Two slit plastic sockets, 42.5 mm outside and with centres 51 mm apart, must be closed on the tubes inside them with a tension of about 150 N round each, so that a pool cleaner's head withstands 100 N of hose pull yet can be taken off for service. The part may touch the sockets only over 5 mm of their height, under a small bead that stops it; taking the midpoint between the sockets as datum, a bumper strap 16 mm wide and 4.8 mm thick passes 55 mm out beyond one of them, and must stay free. Expect chlorinated water, sun and years under constant tension, and 20,000 pieces a year.

One figure-of-eight band can close both sockets with a single screw. Constant tension asks for a strong plastic with modest creep, and acetal was chosen for that. But chlorinated water and sun make acetal brittle from the surface inward, and under years of tension it can crack there and let the head go. Before the band is made, its material must change to PVDF, which withstands both and yields only near 50 MPa.

The loops are 5 mm high and 2.4 mm thick, or 1.9 mm at the thinnest place that carries the pull, so 150 N gives at most 150 / 9.5 = 16 MPa of plain tension. Only the free ends beside the slit are thinner, 1.5 mm, and the pull does not run through them. Creep will still relax some of it.

The loop on the strap's side has a 5 mm slit. Outside it two ears stand 22.4 mm apart, which lets the 16 mm strap pass between them. A 2.9 × 32 mm tapping screw crosses behind the strap, through a clearance hole in one ear into a pilot hole in the other. A 15 mm fillet leads the pull into each ear.

The far loop is tightened through the waist. Straight flanks lead into it, its web is 4 mm thick, and the screw-side opening is relieved by 1 mm towards the waist so that the waist can draw in.

The part in FreeCAD (millimetres):

```python
"""Head band. A figure of eight that clamps the slit mouths of both sockets. The screw draws its ears together, and the waist passes the pull to the far loop."""

import math
import FreeCAD as App
import Part
from FreeCAD import Vector

DRAFT = 0.6
TUBE_X = 25.5
SOCKET_R = 21.25
BAND_H = 5
BAND_T = 2.4
BAND_WAIST = 12.5
WAIST_R = 5
BAND_FLANK, WAIST_WEB, EAR_ROOT_R = 35, 4, 15  # slope of the flanks beside the waist, thickness of its web, and the fillet at each ear
BAND_SLIT, WAIST_ROOM = 5, 1.2  # under the screw, and for the waist to draw in; the screw is tightened to 150 N
EAR_Y, EAR_R = (11.2, 17.5), 4  # the band's ears, on each side of the strap
SCREW_X = 49.8
SCREW_Z = -1.5
SCREW_Y = -15
SCREW_D = 2.9


def sin(angle):
    return math.sin(math.radians(angle))


def cos(angle):
    return math.cos(math.radians(angle))


def tan(angle):
    return math.tan(math.radians(angle))


def arc(x, y, radius, start, end):
    """Three points of an arc about (x, y); its angles run clockwise from +y."""
    return [Vector(x + radius * sin(a), y + radius * cos(a), 0) for a in (start, (start + end) / 2, end)]


def box(inset, x0, x1, y0, y1):
    """A rectangle, drawn in by inset on every side."""
    x0, x1, y0, y1 = x0 + inset, x1 - inset, y0 + inset, y1 - inset
    return Part.makePolygon([Vector(x0, y0, 0), Vector(x1, y0, 0), Vector(x1, y1, 0), Vector(x0, y1, 0), Vector(x0, y0, 0)])


def drafted(plan, half, *size):
    """A prism that is largest on the parting plane, z = 0, and runs half to each side."""
    end = plan(half * tan(DRAFT), *size)
    sections = [end.translated(Vector(0, 0, -half)), plan(0, *size), end.translated(Vector(0, 0, half))]
    return Part.makeLoft(sections, True, True)


def band_holes():
    """The screw's way through the near ear, with the seat of its head, and its pilot hole in the far one."""
    (inner, outer), clear, pilot = EAR_Y, SCREW_D / 2 + 0.15, 0.4 * SCREW_D

    def cone(r0, r1, y0, y1):
        return Part.makeCone(r0, r1, y1 - y0, Vector(SCREW_X, y0, SCREW_Z), Vector(0, 1, 0))

    seat = cone(3.1, 3, -outer - 1, SCREW_Y)
    near = cone(clear + 0.05, clear, SCREW_Y, 0.5 - inner)
    far = cone(pilot - 0.04, pilot + 0.04, inner - 0.5, outer + 1)
    return [seat, near, far]


def band_plan(inset):
    """Two loops. Straight flanks lead their pull into the waist, and a fillet leads it into each ear, which stands on a gusset."""
    reach, ear, waist, end = SOCKET_R + BAND_T - inset, EAR_Y[1] - inset, BAND_WAIST - inset, SCREW_X - inset
    waist_r, root_r = WAIST_R + inset, EAR_ROOT_R + inset
    flank_x, flank_y = TUBE_X - reach * sin(BAND_FLANK), reach * cos(BAND_FLANK)
    # centres of the fillets
    waist_x = flank_x - (flank_y - waist) / tan(BAND_FLANK) - waist_r * tan(BAND_FLANK / 2)
    waist_y = waist + waist_r
    root_y = ear + root_r
    root_x = TUBE_X + math.sqrt((reach + root_r) ** 2 - root_y ** 2)
    root = math.degrees(math.atan2(root_x - TUBE_X, root_y))
    path = [
        arc(-TUBE_X, 0, reach, 180 - BAND_FLANK, 360 + BAND_FLANK),
        arc(-waist_x, waist_y, waist_r, 180 + BAND_FLANK, 180),
        arc(waist_x, waist_y, waist_r, 180, 180 - BAND_FLANK),
        arc(TUBE_X, 0, reach, -BAND_FLANK, root),
        arc(root_x, root_y, root_r, 180 + root, 180),
        [Vector(end, ear, 0)],
        [Vector(end, -ear, 0)],
        arc(root_x, -root_y, root_r, 0, -root),
        arc(TUBE_X, 0, reach, 180 - root, 180 + BAND_FLANK),
        arc(waist_x, -waist_y, waist_r, BAND_FLANK, 0),
        arc(-waist_x, -waist_y, waist_r, 0, -BAND_FLANK),
    ]
    edges = []
    for points, following in zip(path, path[1:] + path[:1]):
        if len(points) == 3:
            edges.append(Part.Arc(*points).toShape())
        if (following[0] - points[-1]).Length > 1e-6:
            edges.append(Part.makeLine(points[-1], following[0]))
    return Part.Wire(edges)


inner, outer = EAR_Y
band = drafted(band_plan, BAND_H / 2)
added = []
for side in (-1, 1):
    added.append(Part.makeCylinder(EAR_R, outer - inner, Vector(SCREW_X, side * inner, SCREW_Z), Vector(0, side, 0)))
    for x in (-2.4, 0, 2.4):  # ribbed finger pads on the waist
        added.append(drafted(box, BAND_H / 2 - 0.2, x - 0.7, x + 0.7, *sorted((side * (BAND_WAIST - 1), side * (BAND_WAIST + 1.6)))))
band = band.multiFuse(added).removeSplitter()

depth = 2 * EAR_R
slit_x = SCREW_X - SCREW_D / 2 - 0.25
opening = [
    Part.makeCylinder(SOCKET_R, 2 * depth, Vector(-TUBE_X, 0, -depth)),
    Part.makeCylinder(SOCKET_R, 2 * depth, Vector(TUBE_X, 0, -depth)),
    Part.makeCylinder(SOCKET_R - 0.2, 2 * depth, Vector(TUBE_X - WAIST_ROOM, 0, -depth)),
    Part.makeBox(60 - TUBE_X, BAND_SLIT, 2 * depth, Vector(TUBE_X, -BAND_SLIT / 2, -depth)),
    Part.makeBox(60 - slit_x, 2 * (inner + 0.1), 2 * depth, Vector(slit_x, -inner - 0.1, -depth)),
]
for tool in opening:
    band = band.cut(tool)

# the waist is cored to a web
hollow = drafted(box, BAND_H - WAIST_WEB, -TUBE_X / 2, TUBE_X / 2, BAND_T - BAND_WAIST, BAND_WAIST - BAND_T)
band = band.cut(hollow.translated(Vector(0, 0, BAND_H / 2)))
for hole in band_holes():
    band = band.cut(hole)

result = band.removeSplitter()
Part.show(result)
```
